Two of these, alike, close the ring-shaped gap round a welding robot's base and keep hands and spatter away from a sliding end stop inside; 3,000 are needed a year. Heights are from the floor and radii from the base's axis: the foot's top lies at 110 mm, the stop's lugs reach out to radius 411, and a rim ring offers an outer face of radius 418 from 198 to 222 mm, under a ledge at 222. Behind that face stand six posts, each with a radial M8 thread at height 208, the first 30° from the joint between the two pieces and the rest 60° apart. The turning column overhangs everything, so the guard must come off sideways with the robot bolted down.

The column blocks any lift, so each piece is a half shell that pulls straight out sideways. It carries no load beyond a knock. I cut a strip of 2 mm DC01 by laser with its holes in the flat, roll it to an inside radius of 418 and powder-coat it. That radius lies on the rim's face and clears the lugs by 7 mm.

The strip is 108 mm high. Its top edge meets the ledge at 222 and its lower edge stops at 114, just clear of the cast foot. Three 9 mm holes at 30°, 90° and 150° take the M8 screws, which clamp guard and rim to the posts together. Each end stops 0.2° short of the half circle, which leaves about 3 mm between the halves for rolling error and paint.

The part in build123d (millimetres):

```python
"""Cable guard."""

from collections import namedtuple
from build123d import *

CLEAR = {3: 3.4, 4: 4.5, 5: 5.5, 6: 6.6, 8: 9, 10: 11, 12: 13.5, 16: 17.5, 24: 26}  # ISO 273
Holes = namedtuple("Holes", "at spots d depth tap thread pitch seat", defaults=(0, 0, 0, None))  # into the face `at`; seat: a counterbore's diameter and depth


def ahead(x=0, y=0, z=0):
    return Plane((x, y, z), (0, 1, 0), (1, 0, 0))


def cleared(at, spots, size, depth, seat=None):
    return Holes(at, spots, CLEAR[size], depth, seat=seat)


CENTRE = [(0, 0)]
FOOT_TOP = 112
GUARD_R = 418
GUARD_WALL = 2
GUARD_HEM, GUARD_SCREW_Z, GUARD_TURNS = FOOT_TOP + 2, 208, range(30, 360, 60)
RIM_Z = 222
RIM_GAP = 0.2
GUARD_HOLES = [cleared(Plane(Rot(0, 0, turn) * ahead(GUARD_R + GUARD_WALL, 0, GUARD_SCREW_Z).location), CENTRE, 8, GUARD_WALL + 1) for turn in GUARD_TURNS]
CUT = Mode.SUBTRACT


def outline(points, at=Plane.XY):
    """A sketch through (x, y) or (x, y, corner radius)."""
    with BuildSketch(at) as sketch:
        with BuildLine():
            Polyline(*[p[:2] for p in points], close=True)
        make_face()
        for x, y, r in [p for p in points if len(p) > 2 and p[2]]:
            fillet(sketch.vertices().sort_by_distance((x, y, 0))[0], r)
    return sketch.sketch


def turned(profile, at=Plane.XY, mode=Mode.ADD):
    """Revolves (radius, z) about the normal of `at`."""
    return revolve(outline(profile, Plane(at.origin, at.x_dir, -at.y_dir)), Axis(at.origin, at.z_dir), mode=mode)


def sleeve(d, z0, z1, hole=0):
    return [(hole / 2, z0), (d / 2, z0), (d / 2, z1), (hole / 2, z1)]


def spots(holes):
    return [Plane(holes.at.location * Pos(x, y)) for x, y in holes.spots]


def drill(*patterns):
    cutters = []
    for holes in patterns:
        steps = ([holes.seat] if holes.seat else []) + ([(holes.tap, holes.thread)] if holes.tap else []) + [(holes.d, holes.depth)]
        tops = [0] + [depth for _, depth in steps]
        with BuildPart() as cutter:
            turned([(0, 0), *(p for (d, depth), top in zip(steps, tops) for p in ((d / 2, -top), (d / 2, -depth))), (0, -holes.depth)])
        cutters += [at.location * cutter.part for at in spots(holes)]
    add(cutters, mode=CUT)


def half_ring(profile):
    revolve(outline(profile, Plane(Rot(0, 0, RIM_GAP) * Plane.XZ.location)), Axis.Z, 180 - 2 * RIM_GAP)


with BuildPart() as guard:
    half_ring(sleeve(2 * (GUARD_R + GUARD_WALL), GUARD_HEM, RIM_Z, 2 * GUARD_R))
    drill(*GUARD_HOLES[:3])

result = guard.part
```
